- Takes the drive from a belt pulley to the cam of a strain wave reducer in a robot's wrist.
- Datum: the inner end face of the first bearing, z = 0; z runs outward to the pulley.
- Two ball bearings, 8 mm bore, at z 0 to 6 and 6.5 to 12.5. Both inner rings turn with the shaft and must not creep.
- The pulley, 8 mm bore, sits from z 12.5 to 27. It has a 2 mm keyway, and an M3 set screw at 24.5, opposite the key.
- The cam's hub starts at z = -1, with an 8 mm bore 6.5 mm deep. Its D-shaped end, from z = -2 to -7.5, has a flat 3.5 mm from the axis, and an M3 screw draws the cam home.
- Torque 1.1 N m at peak, up to 5,600 rpm.
- The bearings are pressed on from the pulley's end, by their inner rings.
- 1,500 a year.

The first bearing and the cam locate on one collar, 10.5 mm across and 1 mm thick, from z -1 to 0. The first bearing seats on one side of it and the cam on the other. The second bearing has no shoulder: the press sets its depth, 0.5 mm clear of the first. The collar also stands on the anvil while the bearings are pressed on, so the balls carry none of that force.

The shaft is C45, 33.5 mm long. Both bearing seats are turned in one chucking at 8.005 mm, a light press fit that stops creep. The cam's end is a plain 8 mm.

The pulley drives the shaft through a key in a 10 mm seat, and a flat opposite takes its set screw. A second flat drives the cam, and an M3 thread in the end pulls it home.

The cam must stop on the collar and on nothing else. An end 6.5 mm long would be just as long as the cam's bore is deep, and a flat that stopped at z = -2 would end just where the bore's flat begins, so the cam could stop on either first. The end is therefore 6 mm long, to z = -7, and its flat runs on to z = -1.5, which leaves 0.5 mm free at each.

The cuts for the key seat and the flats run out to 4.5 mm from the axis. If they ended at 4 mm, those on the pulley's seat would stop 0.0025 mm under the surface, and leave a skin in the model.

Where key seat and flat overlap, 6.3 mm of steel is left. Taken as a round bar of that size, 1.1 N m gives 22 MPa in shear. The key carries 1.1 / 0.004 = 275 N, about 29 MPa on the side of its seat in the shaft, which is 1.2 mm deep. In the pulley, where 0.8 mm of the key stands over 8 mm of straight length, its side carries 43 MPa. All are low for C45, so the shaft needs no hardening.

The model, in build123d:

```python
"""J5 shaft. Here z is measured from the wrist's centre, outward to the pulley: the brief's z = 0 lies at 38.5."""

from collections import namedtuple
from math import radians, sin, tan
from build123d import *

def both(size):
    return -size, size


def rect(u0, u1, v0, v1, r=0):
    return [(u0, v0, r), (u1, v0, r), (u1, v1, r), (u0, v1, r)]


def stepped(start, outside, bores=(), edge=0.3):
    """Half section (r, z) of a turned piece from steps (d, up to z) or tapers (d, d, up to z); square edges get a lead-in chamfer."""
    def side(steps):
        points, z = [], start
        for *d, to in steps:
            points += [p for p in ((d[0] / 2, z), (d[-1] / 2, to)) if p not in points]
            z = to
        return points

    corners, out = side(outside) + side(bores or [(0, outside[-1][-1])])[::-1], []
    for before, p, after in zip(corners[-1:] + corners, corners, corners[1:] + corners[:1]):
        a, b = Vector(before) - Vector(p), Vector(after) - Vector(p)
        if edge and p[0] and b.cross(a).Z > 0.99 * a.length * b.length:
            size = min(edge, 0.4 * a.length, 0.4 * b.length)
            out += [tuple(Vector(p) + v.normalized() * size)[:2] for v in (a, b)]
        else:
            out.append(p)
    return out


Bore = namedtuple("Bore", "name way at d floor top fit frame", defaults=(False, Pos()))
Pocket = namedtuple("Pocket", "name way corners floor top frame", defaults=(Pos(),))
Holes = namedtuple("Holes", "name way points top d depth kind frame", defaults=("drill", Pos()))  # kind: drill, pointed, flat, ream, tap, tap through
PITCH = {3: 0.5, 4: 0.7, 5: 0.8, 6: 1, 8: 1.25, 10: 1.5}
TAP_DRILL = {3: 2.5, 4: 3.3, 5: 4.2, 6: 5, 8: 6.8, 10: 8.5}
TAP_RUN_OUT = 3  # pitches of drilled hole under a blind thread
LEAD_IN = 0.5  # chamfer at the mouth of each seat
SNUG = 0.01  # the bearings' seat is half of this over their 8 mm bore (k5)
CENTRE = (0, 0)
Servo = namedtuple("Servo", "side length flange notch pilot pilot_h pcd screw shaft reach cap plug")
SERVO_100 = Servo(60, 79, 6, 20.5, 50, 3, 70, 4, 8, 25, 18, 18)
SHAFT_FLAT = 3.5
SMALL_KEY = 2
SMALL_KEY_LENGTH = 10
SMALL_KEY_FLOOR = 2.8
OVERCUT = 0.5  # the milled cuts run out this far beyond a radius of 4, as the seats are a little larger


def key_seat(z):
    return Pocket("key seat", "-X", rect(*both(SMALL_KEY / 2), z - SMALL_KEY_LENGTH / 2, z + SMALL_KEY_LENGTH / 2, 0.9), -SMALL_KEY_FLOOR, -SERVO_100.shaft / 2 - OVERCUT)


F698 = (8, 19, 6)
SHAFT_COLLAR = 10.5
CAM_GAP = 0.5  # the shaft's end and its flat stay this far clear of the cam's bore, so that the cam stops on the collar
J5_SHAFT_START = 31 + CAM_GAP
J5_COLLAR = 37.5
J5_INNER_BEARING = 38.5
SHAFT_END = 65
PULLEY_KEY_Z = 58
JOURNAL = F698[0] + SNUG / 2
J5_SHAFT = stepped(J5_SHAFT_START, [(F698[0], J5_COLLAR), (SHAFT_COLLAR, J5_INNER_BEARING), (JOURNAL, SHAFT_END)])
PULLEY_SEAT = [Pocket("outer flat", "+X", rect(-9, 9, SHAFT_END - 6, SHAFT_END + 4, 3.5), SHAFT_FLAT, F698[0] / 2 + OVERCUT), key_seat(PULLEY_KEY_Z)]
J5_SHAFT_CUTS = [*PULLEY_SEAT, Pocket("inner flat", "+X", rect(-9, 9, J5_SHAFT_START - 4, J5_INNER_BEARING - 2 + CAM_GAP, 3.5), SHAFT_FLAT, F698[0] / 2 + OVERCUT),
                 Holes("end screw", "-Z", [CENTRE], J5_SHAFT_START, 3, 7, "tap")]
WAYS = {"+X": Vector(1, 0, 0), "-X": Vector(-1, 0, 0), "+Y": Vector(0, 1, 0), "-Y": Vector(0, -1, 0), "+Z": Vector(0, 0, 1), "-Z": Vector(0, 0, -1)}
CUT = Mode.SUBTRACT


def across(axis, level):
    """The sketch plane across an axis."""
    return {"X": Plane.YZ.offset(level), "Y": Plane.XZ.offset(-level), "Z": Plane.XY.offset(level)}[axis[-1]]


def at(way, point, level):
    """The place at a point of such a plane whose z looks along way."""
    return Plane(across(way, level).from_local_coords(tuple(point)), WAYS["+Y" if way[1] == "X" else "+X"], WAYS[way]).location


def closed(arcs):
    """A face bounded by arcs (start, middle, end) or sharp corners, and the lines between them."""
    edges = []
    for arc, following in zip(arcs, arcs[1:] + arcs[:1]):
        if (arc[0] - arc[2]).length > 1e-6:
            edges.append(Edge.make_three_point_arc(*arc))
        if (arc[2] - following[0]).length > 1e-6:
            edges.append(Edge.make_line(arc[2], following[0]))
    return Face(Wire(edges))


def outline(corners):
    """A polygon through corners (u, v), rounded where a radius follows."""
    if sum(a[0] * b[1] - a[1] * b[0] for a, b in zip(corners, corners[1:] + corners[:1])) < 0:
        corners = corners[::-1]
    arcs = []
    for before, corner, after in zip(corners[-1:] + corners, corners, corners[1:] + corners[:1]):
        p, r = Vector(corner[:2]), sum(corner[2:])
        a, b = ((Vector(q[:2]) - p).normalized() for q in (before, after))
        half = radians(a.get_angle(b)) / 2
        arcs.append((p + a * (r / tan(half)), p + (a + b).normalized() * (r / sin(half) - r), p + b * (r / tan(half))) if r else (p, p, p))
    return closed(arcs)


def pad(axis, sketch, start, end, taper=0, edge=0, mode=Mode.ADD, frame=Pos()):
    """Extrudes a sketch along an axis from one level to another, with draft, and rounds its far edge."""
    way = WAYS["+" + axis[-1]] * (1 if end > start else -1)
    with BuildPart(mode=Mode.PRIVATE) as feature:
        extrude(across(axis, start) * sketch, abs(end - start), dir=way)
        if taper:
            draft([f for f in feature.faces() if abs(f.normal_at().dot(way)) < 0.5], Plane(across(axis, start).origin, z_dir=way), taper)
        if edge:
            fillet(feature.faces().sort_by(Axis((0, 0, 0), way))[-1].edges(), edge)
    add(frame * feature.part, mode=mode)


def turned(section, place=Pos(), mode=Mode.ADD):
    """Revolves a half section (r, z) about the z of a place."""
    revolve(place * (Plane.XZ * outline(section)), Axis.Z.located(place), mode=mode)


def machine(cuts):
    """Cuts bores, pockets and holes."""
    for cut in cuts:
        if isinstance(cut, Pocket):
            pad(cut.way, outline(cut.corners), cut.floor, cut.top, mode=CUT, frame=cut.frame)
        elif isinstance(cut, Bore):
            r, h = cut.d / 2, abs(cut.top - cut.floor)
            mouth = [(r, h - LEAD_IN), (r + LEAD_IN, h)] if cut.fit else [(r, h)]
            turned([(0, 0), (r, 0), *mouth, (0, h)], cut.frame * at(cut.way, cut.at, cut.floor), CUT)
        else:
            steps = [(cut.d, -cut.depth)]
            if cut.kind == "tap":
                steps.append((TAP_DRILL[cut.d], -cut.depth - TAP_RUN_OUT * PITCH[cut.d]))
            if cut.kind == "pointed":
                steps.append((cut.d, 0.2, -cut.depth - 0.3 * cut.d))
            if cut.kind == "ream":
                steps.append((round(cut.d) - 0.2, -cut.depth - 1))
            hole = Solid.revolve(Plane.XZ * outline(stepped(0, steps, edge=0)), 360, Axis.Z)
            add([cut.frame * at(cut.way, p, cut.top) * hole for p in cut.points], mode=CUT)


section = J5_SHAFT
cuts = J5_SHAFT_CUTS

with BuildPart() as piece:
    with BuildSketch(Plane.XZ):
        Polygon(*section, align=None)
    revolve(axis=Axis.Z)
    machine(cuts)

result = piece.part
```
